We need the pressure tube of a small pneumatic cylinder, 5,000 a year. A piston 21.5 mm long over its pads travels 15.5 mm in a 20 H9 bore, with air up to 10 bar and a side load of up to 713 N from its guide ring. Caps close both ends. Their spigots reach in 4 mm at the rear and 5.5 mm at the front, each with a 17 × 1.5 mm O-ring centred 1.9 mm from the barrel's end. Two M8 × 1 screws hold each cap, on opposite diagonals of a 22 mm square about the axis, and reach 10 mm in at the rear and 10.5 mm at the front. Switches for 5 mm T-slots must sense an 18 mm magnet on the piston from three sides. The outside must not stand out past the front cap, 36.5 mm square.

The slots and the four screw positions run the full length, so an extrusion in 6063-T6 gives them for nothing; it is sawn, faced, fine bored, drilled, tapped and anodised. The length is the sum of what lies inside: 4 + 21.5 + 15.5 + 5.5 = 46.5 mm.

The slot floors lie 12 mm from the axis. That brings the switches within 3 mm of the magnet and leaves a 2 mm wall. The corner channels are extruded at 6.2 mm. Each is drilled out and tapped M8 × 1 at one end only, 12.5 mm deep, which leaves 1.56 mm to the bore. At 10 bar that is 1 × 10 / 1.56 = 6.4 MPa. On the side without a slot, a 3.6 × 10 mm void evens the wall. Both mouths of the bore open by 0.5 mm on a 30 degree lead, so that seals enter without being cut.

The part in build123d (millimetres):

```python
"""Barrel. From its rear end at z = 0."""

import math
from build123d import *

BORE = 20  # H9
SIDE = 35.5
ROLL_R = 12  # the upper and lower faces roll off to the sides from above the corner holes
EDGE_R = 0.8
BARREL_L = 46.5
SLOT_ANGLES = (0, 90, 270)
SLOT_FLOOR = 12  # from the axis
SLOT_W = 6.7
SLOT_H = 3.2
SLOT_MOUTH = 5.5
SLOT_R = 0.4
HOLE_PITCH = 22
REAR_SCREWS = [(s * HOLE_PITCH / 2, -s * HOLE_PITCH / 2) for s in (1, -1)]
FRONT_SCREWS = [(-x, y) for x, y in REAR_SCREWS]  # the other diagonal
M8, M8_PITCH = 8, 1  # fine thread of the cap screws
CHANNEL_D = 6.2  # corner channels as extruded; each is drilled to the tap's core size at its threaded end
CHANNEL_THREAD, CHANNEL_DRILLED = 12.5, 15.5
MOUTH_LEAD, MOUTH_ANGLE = 0.5, 30  # eases the seals into the bore
VOID_W, VOID_L, VOID_AT = 3.6, 10, 14  # evens the wall on the side without a slot
M8_CORE = M8 - M8_PITCH
UP = (Align.CENTER, Align.CENTER, Align.MIN)


def half_section(points):
    """A sketch through (radius, z) points, to be revolved about z."""
    with BuildSketch(Plane.XZ) as section:
        with BuildLine():
            Polyline(*points, close=True)
        make_face()
    return section.sketch


def outline(side):
    """The square with rolled-off corners that barrel and caps share."""
    half, flat = side / 2, HOLE_PITCH / 2
    radius = ROLL_R + (side - SIDE) / 2
    shoulder = half - radius + math.sqrt(radius**2 - (half - flat) ** 2)
    with BuildSketch() as section:
        with BuildLine():
            Line((0, half), (flat, half))
            RadiusArc((flat, half), (half, shoulder), radius)
            Line((half, shoulder), (half, 0))
            mirror(about=Plane.YZ)
            mirror(about=Plane.XZ)
        make_face()
        fillet([v for v in section.vertices() if abs(abs(v.Y) - shoulder) < 1e-3], EDGE_R)
    return section.sketch


def slotted_outline():
    """The outline with its three switch slots."""
    under_lip = SLOT_FLOOR + SLOT_H
    lip = under_lip + (SLOT_W - SLOT_MOUTH) / 2
    flank = [(SLOT_FLOOR, SLOT_W / 2), (under_lip, SLOT_W / 2), (lip, SLOT_MOUTH / 2), (SIDE, SLOT_MOUTH / 2)]
    with BuildSketch() as section:
        add(outline(SIDE))
        with Locations([Rot(0, 0, angle) for angle in SLOT_ANGLES]):
            Polygon(*[(x, -y) for x, y in flank], *flank[::-1], align=None, mode=Mode.SUBTRACT)
        fillet([v for v in section.vertices() if SLOT_MOUTH / 3 < min(abs(v.X), abs(v.Y)) < SLOT_W], SLOT_R)
    return section.sketch


def barrel_section(bore):
    """The barrel's extruded section."""
    with BuildSketch() as section:
        add(slotted_outline())
        Circle(bore / 2, mode=Mode.SUBTRACT)
        with Locations(REAR_SCREWS + FRONT_SCREWS):
            Circle(CHANNEL_D / 2, mode=Mode.SUBTRACT)
        with Locations((-VOID_AT, 0)):
            SlotOverall(VOID_L, VOID_W, rotation=90, mode=Mode.SUBTRACT)
    return section.sketch


r, lead = BORE / 2, MOUTH_LEAD / math.tan(math.radians(MOUTH_ANGLE))
with BuildPart() as barrel:
    extrude(barrel_section(BORE), BARREL_L, dir=(0, 0, 1))
    revolve(half_section([(0, 0), (r + MOUTH_LEAD, 0), (r, lead), (0, lead)]), Axis.Z, mode=Mode.SUBTRACT)
    revolve(half_section([(0, BARREL_L), (r + MOUTH_LEAD, BARREL_L), (r, BARREL_L - lead), (0, BARREL_L - lead)]), Axis.Z, mode=Mode.SUBTRACT)
    with Locations([Location((x, y, 0)) for x, y in REAR_SCREWS] + [Location((x, y, BARREL_L), (180, 0, 0)) for x, y in FRONT_SCREWS]):
        Cylinder(M8_CORE / 2, CHANNEL_DRILLED, align=UP, mode=Mode.SUBTRACT)
        Cylinder(M8 / 2, CHANNEL_THREAD, align=UP, mode=Mode.SUBTRACT)

result = barrel.part
```
